This is the lower of two plates that hold a quadcopter's four arms and its electrics. Positions in mm from the centre; nose at −y.

- Arms at 45, 135, 225 and 315 degrees. Clamps 52 wide, with M3 bolts at radius 88 and 132, 22 either side of the arm's line; one M4 locating screw on the line at radius 80.
- M3 spacer posts at (±72, ±22); M3 power board posts at (±53, 0) and (0, ±53).
- Two sockets for 22 V battery packs, 44 V in series, bodies 32 x 14, at (±48, 146), with M3 screws 21 either side.
- Canopy screws M3 at (±14, ±148).
- Lead grommets for 14 mm holes at (−52, −138) and (30, −72).
- Room: inside a canopy 380 long and 290 wide, 230 at its waist.
- Load: 110 N up at each arm, 615 from the centre, shared with a plate 41 above.
- Low price and weight; the shop cannot laminate.
- 100 a year.

With a second plate above, this one works as the lower flange of a box. One arm's moment at its outer clamp bolts is 110 N x 483 mm = 53 N m. Over 43 mm between the plates' middles that is 1.2 kN, or about 14 MPa across the clamp's 52 mm width less two bolt holes. A 2 mm sheet carries that.

Phenolic laminate is cheap as stock sheet, and it insulates, which suits a plate that holds the battery sockets. It is routed in one setting, so all holes keep their places to each other. The outline is 360 x 277 mm, drawn in at the waist to clear the canopy, with 12 mm corner radii.

The locating screws get 4.1 mm holes, closer than the 3.4 mm clearance holes for M3, because their heads sit in notches in the arms' tubes and set each arm's turn about its own axis. Five 34 mm windows between the fixings save about 12 g.

CAD program (build123d, mm):

```python
"""Lower plate."""

import math
from build123d import *

ARM_ANGLES = (225, 315, 45, 135)  # arms 1 to 4; the propellers on 1 and 3 turn anticlockwise
CLEAR = {2.5: 2.9, 3: 3.4, 4: 4.5, 6: 6.6}
PLATE_T = 2
CLAMP_BOLT_Y = 22
CLAMP_AT = (88, 132)
KEY_AT = 80
KEY_PLATE_HOLE = 4.1
LOWER_OUTLINE = [(46, -178), (68, -160), (75, -134), (135, -76), (112, -25), (112, 30), (141, 85), (52, 182)]
POSTS = [(i * 72, j * 22) for i in (-1, 1) for j in (-1, 1)]
LOWER_WINDOWS, LOWER_WINDOW_D = [(-84, 0), (84, 0), (0, -100), (0, 0), (0, 100)], 34
GROMMETS, GROMMET_HOLE = [(-52, -138), (30, -72)], 14
SOCKETS, SOCKET_CUT, SOCKET_EARS = [(-48, 146), (48, 146)], (32.4, 14.4, 2.2), 42  # battery sockets
POWER_HOLES = [(53, 0), (0, 53), (-53, 0), (0, -53)]
LUG_SCREWS = {"nose": [(-14, -148), (14, -148)], "tail": [(-14, 148), (14, 148)]}  # a driver from below passes inside the landing gear's crossbars


def sin(degrees):
    return math.sin(math.radians(degrees))


def cos(degrees):
    return math.cos(math.radians(degrees))


def polar(radius, degrees, across=0):
    return radius * cos(degrees) - across * sin(degrees), radius * sin(degrees) + across * cos(degrees)


def both_sides(half):
    return half + [(-x, y) for x, y in reversed(half)]


CLAMP_BOLTS = [polar(r, a, side * CLAMP_BOLT_Y) for a in ARM_ANGLES for r in CLAMP_AT for side in (-1, 1)]
SOCKET_SCREWS = [(x + side * SOCKET_EARS / 2, y) for x, y in SOCKETS for side in (-1, 1)]
CANOPY_SCREWS = LUG_SCREWS["nose"] + LUG_SCREWS["tail"]
KEYS = [polar(KEY_AT, a) for a in ARM_ANGLES]
LOWER_HOLES = {CLEAR[3]: CLAMP_BOLTS + POSTS + POWER_HOLES + SOCKET_SCREWS + CANOPY_SCREWS, KEY_PLATE_HOLE: KEYS}


def centre_plate(outline, holes):
    with BuildSketch() as sketch:
        Polygon(*both_sides(outline), align=None)
        fillet(sketch.vertices(), 12)
        for d, places in holes.items():
            with Locations(*places):
                Circle(d / 2, mode=Mode.SUBTRACT)
    return sketch.sketch


with BuildPart() as part:
    with BuildSketch():
        add(centre_plate(LOWER_OUTLINE, LOWER_HOLES))
        with Locations(*LOWER_WINDOWS):
            Circle(LOWER_WINDOW_D / 2, mode=Mode.SUBTRACT)
        with Locations(*GROMMETS):
            Circle(GROMMET_HOLE / 2, mode=Mode.SUBTRACT)
        with Locations(*SOCKETS):
            RectangleRounded(*SOCKET_CUT, mode=Mode.SUBTRACT)
    extrude(amount=PLATE_T)

result = part.part
```
